On the drive side of a bicycle hub, a fixed bearing cone 17 mm across passes through the 17.8 mm hole of a thin steel dust cap that turns with the freehub. The 0.4 mm gap between them must be shut against rain and mud without noticeable drag. Take the cap's outer face as datum: it is flat out to 26.5 mm diameter, and the cone is round for 4 mm outward from it before its spanner flats begin. The surrounding bore is at least 29.4 mm. The seal must stay on the cone by itself, in grease and outdoors, and 200,000 are needed a year.

The seal has to hold still on the cone and rub lightly on the cap, so I make it one ring of nitrile rubber, which stands grease. Its bore is 16.15 mm, about 5% under the cone, so it grips by stretch alone. The grip runs from 1 to 3.4 mm outside the cap's face and stays on the round part of the cone. From it a lip about 1 mm thick slopes outward to the cap. As moulded, its edge reaches 0.3 mm past the cap's face, so fitting bends it by that much and keeps it touching as parts wear. The lip is 25.2 mm across, and still lands on the flat of the cap once stretched. Compression moulding suits the even section, with the parting line behind the lip and off its wiping edge.

The part in CadQuery (millimetres):

```python
"""Cone seal."""

import cadquery as cq

CONE_D = 17
STRETCH, WIPE = 0.95, 0.3  # the seal's bore as a share of the cone's diameter, and how far its lip is bent

r = STRETCH * CONE_D / 2
seal = (  # its lip wipes the dust cap
    cq.Workplane("XZ")
    .polyline([(r, 1), (r + 1.6, 1), (r + 4, -WIPE), (r + 4.5, -WIPE), (r + 4.5, 0.4), (r + 2, 1.9), (r + 2, 3.4), (r, 3.4)])
    .close()
    .revolve(360, (0, 0, 0), (0, 1, 0))
)

result = seal
```
